Two servos move a robot's head through push rods; each needs a crank. Datum: the servo's axis at the horn's face, with the arm along x.

- Horn: 20.5 mm across, with four M2 threads on a 16 mm circle at 45° to the arm. A hub 8 mm across stands 2 mm above its face.
- Rod end: a ball link at x = 26, fixed by an M3 × 16 screw from the ball's side. The ball's centre lies 8 mm beyond the crank's outer face, and 3.8 mm of screw is left for the crank.
- The servo stalls at 4.1 N m. The crank swings about 40° each way.
- A platform lies 14.25 mm from the axis. The crank's end dips into a notch there and must stay within 6 mm of the ball's axis.
- 120 a year.

At stall the rod pulls 4.1 N m / 26 mm = 158 N with the arm square to it, and 158 N / cos 40° = 206 N at the end of the swing. A flat plate can carry this, so I cut the crank from 4 mm 5052 by laser, then drill and tap it in a jig.

The hub is 24 mm across, which covers the horn's screws and passes the platform by 2.25 mm. An 8.5 mm hole clears the horn's raised hub, so the crank lies flat on the horn. The arm is 9 mm wide and ends in a 4.5 mm radius for the notch. Its M3 thread uses all 3.8 mm of the screw.

Beside the hub the arm bends with 158 N × 14 mm over 54 mm³, or 41 MPa. The ball stands 10 mm off the plate's middle, which adds about 44 MPa of twist. Together that makes some 86 MPa with the arm square to the rod. At the end of the swing 132 N of the pull runs along the arm. It too acts 10 mm off the plate's middle, so it bends the arm flatwise with 1320 N mm over 24 mm³, or 55 MPa, and stretches it with 4 MPa. All of it together makes some 126 MPa, about two thirds of the 193 MPa at which 5052-H32 yields. Fillets of 4 mm ease the corners.

The model, in FreeCAD:

```python
"""Neck crank."""

import math
import FreeCAD as App
import Part
from FreeCAD import Vector


def sin(angle):
    return math.sin(math.radians(angle))


def cos(angle):
    return math.cos(math.radians(angle))


def round_about(radius, angle, y=0):
    """x and y at an angle from -y, toward +x."""
    return radius * sin(angle), y - radius * cos(angle)


BUS_HORN_CIRCLE = 16
BUS_HUB = (8, 2)
HUB_RELIEF = BUS_HUB[0] + 0.5
HORN_HOLES = [round_about(BUS_HORN_CIRCLE / 2, t) for t in range(45, 360, 90)]
NECK_CRANK = 26
NECK_CRANK_T = 4
NECK_CRANK_HOLES = [(0, 0, HUB_RELIEF, "drill"), (NECK_CRANK, 0, 3, "tap"), *((x, y, 2.4, "drill") for x, y in HORN_HOLES)]


def drill(shape, holes, thickness):
    """Holes (x, y, diameter, kind) through a plate that lies on z = 0."""
    return shape.cut([Part.makeCylinder(d / 2, thickness, Vector(x, y, 0)) for x, y, d, _ in holes])


radius = 12
half = 9 / 2
neck = math.sqrt(radius**2 - half**2)  # x where the bar leaves the disc

outline = Part.Wire([
    Part.Arc(Vector(neck, half, 0), Vector(-radius, 0, 0), Vector(neck, -half, 0)).toShape(),
    Part.LineSegment(Vector(neck, -half, 0), Vector(NECK_CRANK, -half, 0)).toShape(),
    Part.Arc(Vector(NECK_CRANK, -half, 0), Vector(NECK_CRANK + half, 0, 0), Vector(NECK_CRANK, half, 0)).toShape(),
    Part.LineSegment(Vector(NECK_CRANK, half, 0), Vector(neck, half, 0)).toShape(),
])
crank = Part.Face(outline).extrude(Vector(0, 0, NECK_CRANK_T))

# the upright edges where the bar meets the disc
corners = [
    e for e in crank.Edges
    if abs(e.CenterOfMass.z - NECK_CRANK_T / 2) < 1e-6 and 5 < e.CenterOfMass.x < 15
]
crank = crank.makeFillet(4, corners)
crank = drill(crank, NECK_CRANK_HOLES, NECK_CRANK_T)

result = crank
Part.show(result)
```
